- Fastens a clip to the finger of a soft glove from the inside, next to the wearer's skin.
- The cloth is 2 mm thick and may be squeezed to 1.5 mm. It has two slots, 4 × 2 mm, long side along the finger, centred 5.8 mm each side of the centreline.
- The clip's foot on the outside is 17 mm wide and 7 mm long. Its floor is 2.5 mm thick, with two openings 3.2 mm long and 1.7 mm wide, whose outer sides are 6.4 mm from the centreline. Above the floor there is 1.7 mm of headroom, out to 7.1 mm.
- The clip lifts with 8 N at full curl.
- It must come off by hand for washing, and stand less than 1 mm into the glove.
- Clips follow each other every 15 mm, and the finger bends between them.
- 1.45 million a year.

Removal by hand rules out rivets, so plate and fastening are one acetal moulding with two springing hooks. Acetal bends repeatedly without setting.

Each hook is 3 mm long and 1 mm thick, with a 0.5 mm barb that catches 4 mm above the plate: 1.5 mm of squeezed cloth plus the 2.5 mm floor. Passing the opening bends it by 0.4 mm at the barb's tip, 4.4 mm above the plate: a strain of 1.5 × 1 × 0.4 / 4.4² = 3.1%. Sharp roots would multiply that strain just where it is greatest, so both broad faces of each hook run into the plate with a radius of 0.5 mm, for which the cloth's slots have room. The 8 N lift puts only 4 N on each hook. The foot leaves just 0.3 mm beside each barb, in a space 1.7 mm high, where no finger can unhook it: with a square catch the plate wouldn't come off by hand. So the catch slopes at 45°, from 3.9 mm above the plate at the hook's face to 4.4 mm at the barb's tip, so that the plate can be prised off. At 3% strain acetal's secant modulus is about 1800 MPa, so bending a hook by 0.4 mm takes 3 × 1800 × 0.25 × 0.4 / 4.4³ = 6.3 N; with friction of 0.2 it lets go at 6.3 × 1.2 / 0.8 = 9.5 N at most, against the 4 N of the lift. The pull on the barb's tip helps to bend the hook and lowers this, so holding at full curl has to be tried, and so has prising it off by finger.

The plate is 16 × 6 mm, within the clip's foot, so the cloth between clips stays free to bend. It is 1.3 mm thick and sinks 0.5 mm into the cloth, which leaves 0.8 mm standing into the glove. The corners have 2.5 mm radii and the skin side is rounded by 1 mm.

The part in build123d (millimetres):

```python
"""Stud plate. Under each clip."""

from build123d import *

PLATE_W, PLATE_L, PLATE_T, PLATE_R = 16, 6, 1.3, 2.5
SQUEEZED = 1.5  # the cloth between plate and foot
FLOOR = 2.5
SNAP_T, SNAP_BARB, SNAP_HEAD, SNAP_PLAY = 1, 0.5, 1.3, 0.1  # the arm of 4.4 bends 0.4: a strain of 3.1%
SNAP_R = 0.5  # the round at a hook's root; the cloth's slot has room for it
STUD_HOOKS = (3, 6.3)
behind = PLATE_L / 2
before = PLATE_L / 2
hooks = STUD_HOOKS
thickness = PLATE_T
root = SNAP_T
ledge = SNAP_BARB

length, outer = hooks
catch, inner = SQUEEZED + FLOOR, outer - SNAP_T
foot, reach = -0.02, 2 * SNAP_R  # each hook stands on a bar just under the plate's face, so that its rounds cut that face cleanly
bar = [(outer - root - reach, foot), (outer - root - reach, -SNAP_R), (outer + reach, -SNAP_R), (outer + reach, foot)]
# The catch slopes at 45 degrees and meets the edge of the floor's opening, so that the plate can be prised off
hook = [*bar, (outer, foot), (outer, catch - SNAP_PLAY), (outer + ledge, catch - SNAP_PLAY + ledge), (outer - SNAP_PLAY, catch + SNAP_HEAD), (inner + 0.15, catch + SNAP_HEAD), (outer - root, foot)]
with BuildPart() as piece:
    with BuildSketch():
        with Locations(((before - behind) / 2, 0)):
            RectangleRounded(behind + before, PLATE_W, PLATE_R)
    extrude(amount=-thickness)
    fillet(piece.edges().group_by(Axis.Z)[0], thickness - 0.3)
    with BuildSketch(Plane.YZ) as section:
        Polygon(*hook, align=None)
        fillet(section.vertices().filter_by(lambda v: abs(v.Y - foot) < 0.01 and outer - root - SNAP_R < v.X < outer + SNAP_R), SNAP_R)
        mirror(about=Plane.YZ)
    extrude(amount=length / 2, both=True)

result = piece.part
```
